This is the tube of an air cylinder that lifts a balancing arm. Each arm has two, so we need 120 a year.

Measure from either end face; the tube is 564 long between the rims of its caps. Both caps screw in with M164 x 2, their threads lying 4 to 16 mm inside. Each cap's O-ring seals on a 160 bore 24 to 29 mm inside, and its land ends at 32. The piston's lip seal runs in the same bore, from 71 mm inside the rear end to 58 mm inside the front.

Near each end a separate boss, 32 across, is welded on for a G1/2 fitting; both are in one line. Its air must enter between cap land and piston seal. Pressure is 7 bar. The arm's tube, 100 across, passes with its axis 147 mm from the cylinder's. Low friction matters, as the operator feels it.

Drawn 6061-T6 tube is skimmed to 175 outside, which leaves 9.5 mm to the arm's tube. After the bosses are welded on, the ends are threaded and the bore is honed to 160, so the weld can't distort the seal's track.

The wall is 7.5 mm. At 7 bar its hoop stress is 0.7 × 160/15 = 7.5 MPa. The thread relief of 165 leaves 5 mm, which still sees only 12 MPa. So pressure doesn't decide the wall.

Each thread is 17 long with a 4 mm relief. A short taper from 162 to 160 then leads the cap's O-ring into the bore.

The air holes are 19 mm, centred 43 mm from each end. With their rounded edges they start 1.2 mm beyond the cap's land and end at least 5 mm before the piston's seal. A flat 32 across and 2 deep seats each boss.

As the piston goes in, its lip seal crosses one of the air holes, where a sharp inner edge can nick the lip. The tube is alike at both ends, so both edges are rounded by 0.3 mm after honing.

The model, in CadQuery:

```python
"""Barrel."""

import cadquery as cq

CYL_D = 175
BORE = 160
CYL_L = 572
CAP_RIM = 4
CAP_THREAD = 164
BARREL_L, PORT_AT, BARREL_THREAD_L = CYL_L - 2 * CAP_RIM, 43, 17  # each port opens between the cap's land and the piston's seal
PORT_BOSS_D = 32
PORT_SPOT = 2
PORT_ROUND = 0.3  # on the air holes' inner edges, after honing, to spare the piston's lip seal
G12 = (20.955, 1.814)  # ISO 228 pipe thread: diameter, pitch
CORE = {G12[0]: 19}

BARREL_PORTS = [(0, z) for z in (PORT_AT, BARREL_L - PORT_AT)]

relief = BARREL_THREAD_L + 4
end = [(BORE, relief + 3), (CAP_THREAD - 2, relief), (CAP_THREAD + 1, relief), (CAP_THREAD + 1, BARREL_THREAD_L), (CAP_THREAD, BARREL_THREAD_L),
       (CAP_THREAD, 0), (CYL_D, 0)]
corners = end + [(d, BARREL_L - z) for d, z in end[::-1]]

# drawn on YZ, so that the seam of the bore's face lies clear of the air holes
barrel = (
    cq.Workplane("YZ")
    .polyline([(d / 2, z) for d, z in corners])
    .close()
    .revolve(360, (0, 0), (0, 1))
)

ports = (
    cq.Workplane("YZ", origin=(CYL_D / 2, 0, 0))
    .pushPoints(BARREL_PORTS)
    .circle(CORE[G12[0]] / 2)
    .extrude(-((CYL_D - BORE) / 2 + 1))
)
spots = (
    cq.Workplane("YZ", origin=(CYL_D / 2, 0, 0))
    .pushPoints(BARREL_PORTS)
    .circle(PORT_BOSS_D / 2)
    .extrude(-PORT_SPOT)
)

result = (
    barrel.cut(ports)
    .cut(spots)
    .edges()
    .filter(lambda e: abs(e.Center().x - BORE / 2) < 1)
    .fillet(PORT_ROUND)
)
```
